Four small infrared boards read a black line under a robot's hood. They need a carrier that holds them square, at one height, and shaded from daylight.

Datum: on the ground below the robot's middle; x forward, y left, z up, mm.

- Boards: 14 wide, 1.6 thick, reaching 15 behind and 17 ahead of their screw holes. The holes are at x 123, y ±9 and ±27; tapping screws 2.9 x 9.5 enter from below.
- Board undersides at z 17.
- Each board's plug, 2.54 along x and 10.16 along y, stands 13 behind its hole and rises 14 above the board.
- Support: two M3 spacers ending at z 31, at x 126 and 136, y 0.
- Hood: inner front face at x 142, lower edge at z 7. Two M3 nuts and their screws' ends reach back to x 138 at y ±14, z 31.
- Load: the boards, 4 g each.

Needed: one a year.

Bosses, ribs and a thin shade on one plate suit printing, and for a single piece nothing else pays. It is black PETG, printed with its top face on the bed, so that every feature rises from the plate.

The plate is 2 mm thick, with a tongue forward to the second spacer. Four bosses, 7 mm across and ending 12.4 mm below the plate's top face, put the boards' undersides at z 17. Their 2.4 mm pilot holes take the tapping screws.

One screw would let a board turn, so ribs 3.4 mm wide stand between the boards with 0.3 mm of play at each side. Openings in the plate let the plugs through, since they rise above it.

The shade is 1.2 mm thick and reaches down to z 7, level with the hood. Its front lies 0.5 mm behind the hood's inner face, and 8 mm pockets clear the two nuts.

CAD program (build123d, mm):

```python
"""Sensor bar. Its top face lies at z = 0, and z points to the ground. Ribs keep the sensors' boards square; a shade round them reaches down to the hood's edge."""

from build123d import *

M3_CLEAR = 3.4
TAPPING_PILOT = 2.4
PCB = 1.6
FLOOR_Z = 56
HOOD_CLEAR = 7
STRIP_SCREW_XS, STRIP_SCREW_Y, STRIP_SCREW_Z = (126, 136), 14, 31
LINE_PITCH = 18
LINE_X = 123
LINE_PLUG_BACK = 13
LINE_YS = [(k - 1.5) * LINE_PITCH for k in range(4)]
LINE_CLEAR, LINE_HEAD_H, LINE_BOARD_W, LINE_BOARD_BACK, LINE_BOARD_AHEAD = 10, 7, 14, 15, 17  # the sensors' heads hang 10 above the ground; a longer bar spacer, up to 28, lowers them to 7, but a shorter one drives the shade into the hood's nuts
BAR_W, BAR_T, SHADE_T, NUT_ROOM, BOSS_D, PRINT_PLAY = 11, 2, 1.2, 8, 7, 0.3
BAR_SPACER = 25
BAR_TOP = FLOOR_Z - BAR_SPACER
LINE_Z = LINE_CLEAR + LINE_HEAD_H
HEADER_PITCH = 2.54
BOTTOM = (Align.CENTER, Align.CENTER, Align.MIN)
SIDES = (-1, 1)


def span(x0, x1, y0, y1):
    """A rectangle between its edges."""
    corners = [(min(x0, x1), min(y0, y1)), (max(x0, x1), min(y0, y1)), (max(x0, x1), max(y0, y1)), (min(x0, x1), max(y0, y1))]
    return Face(Wire.make_polygon(corners))


rear, half = LINE_X - LINE_BOARD_BACK - 1, LINE_YS[-1] + LINE_BOARD_W / 2 + PRINT_PLAY
front, seat = LINE_X + LINE_BOARD_AHEAD + PRINT_PLAY, BAR_TOP - LINE_Z - PCB
with BuildPart() as part:
    with BuildSketch():
        add(span(rear, LINE_X + BAR_W / 2, -half, half))
        add(span(LINE_X, front, -BAR_W / 2, BAR_W / 2))
        with Locations([(LINE_X - LINE_PLUG_BACK, y) for y in LINE_YS]):
            Rectangle(2 * HEADER_PITCH, 5 * HEADER_PITCH, mode=Mode.SUBTRACT)
        with Locations([(x, 0) for x in STRIP_SCREW_XS]):
            Circle(M3_CLEAR / 2, mode=Mode.SUBTRACT)
    extrude(amount=BAR_T)
    with BuildSketch():
        add(span(rear - SHADE_T, front + SHADE_T, -half - SHADE_T, half + SHADE_T))
        add(span(rear, front, -half, half), mode=Mode.SUBTRACT)
    extrude(amount=BAR_TOP - HOOD_CLEAR)
    with Locations([(front, side * STRIP_SCREW_Y, BAR_TOP - STRIP_SCREW_Z) for side in SIDES]):
        Box(NUT_ROOM, NUT_ROOM, NUT_ROOM, mode=Mode.SUBTRACT)  # at the two nuts inside the hood's front
    with BuildSketch():
        with Locations([(rear + LINE_BOARD_BACK / 2, y + LINE_PITCH / 2) for y in LINE_YS[:-1]]):
            Rectangle(LINE_BOARD_BACK, LINE_PITCH - LINE_BOARD_W - 2 * PRINT_PLAY)
    extrude(amount=seat + PCB)
    with Locations([(LINE_X, y) for y in LINE_YS]):
        Cylinder(BOSS_D / 2, seat, align=BOTTOM)
    with Locations([(LINE_X, y, seat) for y in LINE_YS]):
        Hole(TAPPING_PILOT / 2)

result = part.part
```
